- Shaft of a small thruster: a motor in oil at one end, a propeller in the sea at the other.
- Lengths run from the motor end.
- Two 6001 bearings, 12 × 28 × 8 mm, at 0–8 and 53–61. The second takes the thrust both ways, about 55 N; the first floats.
- Rotor: bore 51 mm, 27 mm long, at 20–47, bonded on.
- Beyond the second bearing follow a 1 mm shim, a hard seal sleeve at 62–74, a 2 mm collar and the propeller hub at 76–112. Their bores are 10 to 10.5 mm. The sleeve is also glued to the shaft; the propeller, hub and all, is nylon (PA12).
- Pressure up to 600 bar, in the oil as in the sea.
- The hub has a keyway for a 3 mm key, 25 mm long. An M8 locknut with a 1.6 mm washer holds the row.
- Torque 2.4 N m, peak 3, at 1,500 rpm both ways.
- 20 a year.

Thrust both ways means the second bearing's inner ring must be gripped from both sides. One nut can do that if everything between them is a solid row. So the 12 mm journal stops at 60.7, just inside the bearing, and the shaft drops to 9.96 mm. The shim then presses on the ring, not on the shaft, and the ring on a 16 mm shoulder.

The nut's grip can't be counted on at depth. At 600 bar the nylon hub shrinks about 0.7%, or 0.25 mm over its 36 mm, and it creeps under the nut besides. The thrust still reaches the ring: inward through collar, sleeve and shim, outward through nut and shoulder. The glued sleeve and the journal's press fit keep the ring in its place. The hub is left with about 0.25 mm of end play, so its keyway is checked for wear at each service.

The seat for the propeller stops at 111, 1 mm inside the hub, so that the washer presses on the hub, not on the shaft. An undercut and M8 thread follow, to 125.

The rotor's 51 mm bore is filled by the shaft itself. A separate hub would add a joint, and at twenty a year the extra turning is bearable. A 55 mm collar at 47 sets the rotor's position.

316 stands the sea for dives of some days, but it can pit in the crevices under hub, collar and washer. So it is rinsed after each dive, and checked there at each service. The sleeve gives the seal its hard track. The weakest section under torque is at the key seat, 1.8 mm deep: 3 N m on the remaining 8.2 mm gives 28 MPa. The seat is milled after turning.

The part in CadQuery (millimetres):

```python
"""Pod shaft. Its motor end is at z = 2, so each z is 2 mm more than the length from that end."""

import cadquery as cq

K5 = 0.008
POD_MOTOR = (85, 63, 51, 23, 5.5, 18)
POD_BEARING = (12, 28, 8)
POD_BEARING_Z = (2, 55)
POD_STACK_Z = 24
POD_HUB_Z = (78, 114)
POD_SHAFT_D = 10
POD_KEY = (3, 25)
POD_THREAD = 8
POD_END = 127


def broken(points):
    """A profile of (r, z) corners; a third number chamfers that corner."""
    out = []
    for before, p, after in zip([points[-1], *points], points, [*points[1:], points[0]]):
        here = cq.Vector(*p[:2])
        out += [(here + (cq.Vector(*q[:2]) - here).normalized() * p[2]).toTuple()[:2] for q in (before, after)] if len(p) > 2 else [p]
    return out


def grooved(r, z, depth, width):
    """Corners of a groove in a profile that runs along radius r toward +z."""
    return [(r, z), (r - depth, z), (r - depth, z + width), (r, z + width)]


def keyed(profile, d, key, z):
    """A shaft with the seat of a DIN 6885 key toward +x."""
    shaft = cq.Workplane("XZ").polyline(broken(profile)).close().revolve(360, (0, 0), (0, 1))
    seat = (
        cq.Workplane(cq.Plane(origin=(d / 2 - 0.6 * key[0], 0, z), xDir=(0, 0, 1), normal=(1, 0, 0)))
        .slot2D(key[1], key[0])
        .extrude(key[0])
    )
    return shaft.cut(seat)


def pod_shaft_profile():
    """The journal ends inside its bearing, so that the nut clamps hub, collar, sleeve, shim and inner ring against the shoulder."""
    (low, high), journal, seat, thread, prop = POD_BEARING_Z, (POD_BEARING[0] + K5) / 2, POD_MOTOR[2] / 2 - 0.015, POD_THREAD / 2, POD_SHAFT_D / 2 - 0.02
    rotor, step, end = (POD_STACK_Z - 2, POD_STACK_Z + POD_MOTOR[3] + 2), POD_HUB_Z[1] - 1, high + POD_BEARING[2] - 0.3
    return [(0, low), (journal, low, 0.3), (journal, low + POD_BEARING[2]), (journal + 2, low + POD_BEARING[2]), (journal + 2, rotor[0]), (seat, rotor[0], 0.5), (seat, rotor[1]), (seat + 2, rotor[1]),
            (seat + 2, high - 4), (journal + 2, high - 4), (journal + 2, high), (journal, high), (journal, end, 0.3), (prop, end), (prop, step, 0.3),
            *grooved(thread, step, 0.95, 2.5)[1:], (thread, POD_END, 0.9), (0, POD_END)]


def make_pod_shaft():
    return keyed(pod_shaft_profile(), POD_SHAFT_D, POD_KEY, sum(POD_HUB_Z) / 2)


result = make_pod_shaft()
```
